The open ends of a quadcopter's landing skids are sharp carbon tube, 10 mm outside and 8 mm inside. They need closing so that they neither cut hands nor fill with mud.

- A foam foot on the tube ends 7 mm short of the tube's end; the cap should also stop it from creeping off.
- The ground is 9.5 mm below the tube's axis, and the cap should not touch it on the flat.
- The end takes knocks in transport and on landing.
- It goes on and comes off by hand, without glue, and must not drop off in flight.
- Outdoor use from -10 to 40 °C.
- Yearly need: 12,000.

A cap that grips by stretch needs no fastener, so the material is a soft TPE. It fills the free 7 mm of tube and butts against the foot.

The bore is 9.4 mm, with a ring 3.5 mm inside the mouth that narrows it to 9 mm. The ring does most of the gripping, while the rest stretches little enough to push on by hand. A small chamfer at the mouth starts it on the tube.

Beyond the tube's end the cap runs on for 5 mm: a 3 mm air space, then a 2 mm end wall. Those 5 mm of soft material take a knock before the carbon edge does.

The cap is 12.2 mm outside when free and about 12.8 mm once stretched over the tube, so it stays about 3.1 mm off flat ground. The mould has two plates, parted at the rim. The ring is an undercut, but TPE is soft enough to strip off the core.

CAD program (build123d, mm):

```python
"""Skid cap."""

from build123d import *

DRAFT = 1
LEAD_IN = 0.4
SKID_BORE = 8
CAP_D, CAP_L, CAP_GRIP, CAP_BORE, CAP_END, CAP_EDGE = 12.2, 12, 7, 9.4, 2, 0.8
BEAD_AT, BEAD_R, BEAD_BORE = 3.5, 0.6, 9  # a ring inside the cap that grips the skid
FROM_BASE = (Align.CENTER, Align.CENTER, Align.MIN)

with BuildPart() as cap:
    with BuildSketch():
        Circle(CAP_D / 2)
    extrude(amount=CAP_L, taper=DRAFT)
    fillet(cap.edges().sort_by(Axis.Z)[-1], CAP_EDGE)
    Cylinder(CAP_BORE / 2, CAP_GRIP, align=FROM_BASE, mode=Mode.SUBTRACT)
    Cylinder(SKID_BORE / 2, CAP_L - CAP_END, align=FROM_BASE, mode=Mode.SUBTRACT)  # air cushion
    chamfer(cap.edges().group_by(Axis.Z)[0].sort_by(SortBy.RADIUS)[0], LEAD_IN)
    with Locations((0, 0, BEAD_AT)):
        Torus(BEAD_BORE / 2 + BEAD_R, BEAD_R)

result = cap.part
```
